At the end of each outrigger of our two-armed robot, an arm's seat bolts on from below. This part gives those bolts something to bite in. Measure from the arm's upright axis. The seat has four 6.6 mm holes, 49 and 68 mm behind the axis and 20 mm to each side, in a tongue whose top bears on this part. The screw heads sit 13 mm below that top. The seat's main body begins 36 mm behind the axis.

The outrigger is welded aluminium. Its 6 mm top plate lies on this part, and ends 38 mm behind the axis and 35 mm outboard of it. Its rear wall's inner face runs from 105 mm behind the axis at 38 mm inboard to 79 mm behind at 35 mm outboard. A stretched arm with its load puts 29 N m on the bolts, mostly forward. Two per robot, so 80 a year.

The top plate alone is too thin for a good M6 thread, so I weld a thick block under it. It is 6061 like the rest of the outrigger, laser cut from 15 mm plate and tapped at four places. An M6 x 25 screw passes 13 mm of the tongue and holds in 12 mm of thread, two diameters.

With the arm stretched forward, the seat pivots on the tongue's rear edge, 77 mm behind the axis. The front bolts stand 28 mm from there and the rear ones 9 mm. Each front bolt pulls 29,000 / (2 x (28 + 9² / 28)) = 470 N.

The outline is a four-sided plate that fills the corner. Its slanted side lies along the rear wall, and the front and outer sides end flush with the top plate, so all three can be welded. That also leaves 2 mm to the seat's body. The block is flat and plain on both faces, so turned over it serves the other outrigger.

CAD program (CadQuery, mm):

```python
"""Tip block."""

import math
import cadquery as cq

SEAT_X = 308
SEAT_Y = 300
WEB_T = 5
TIP_T = 15
REAR_LINE, FRONT_LINE = ((116, 40), (224, 335)), ((210, 40), (270, 262))
TONGUE_BOLTS = [(x, y) for x in (-68, -49) for y in (-20, 20)]


def cos(a):
    return math.cos(math.radians(a))


def tan(a):
    return math.tan(math.radians(a))


def web_sweep(line):
    (x0, y0), (x1, y1) = line
    return math.degrees(math.atan2(x1 - x0, y1 - y0))


def web_x(line, y, inward=0):
    return line[0][0] + (y - line[0][1]) * tan(web_sweep(line)) + inward / cos(web_sweep(line))


def make_tip_block():
    near, far = FRONT_LINE[1][1], REAR_LINE[1][1]
    corners = [(web_x(REAR_LINE, near, WEB_T), near), (web_x(REAR_LINE, far, WEB_T), far), (FRONT_LINE[1][0], far), (FRONT_LINE[1][0], near)]
    return (
        cq.Workplane("XY")
        .workplane(offset=-TIP_T / 2)
        .polyline([(x - SEAT_X, y - SEAT_Y) for x, y in corners])
        .close()
        .extrude(TIP_T)
        .edges("|Z")
        .fillet(3)
        .faces(">Z")
        .workplane(origin=(0, 0, 0))
        .pushPoints(TONGUE_BOLTS)
        .hole(6)
    )


result = make_tip_block()
```
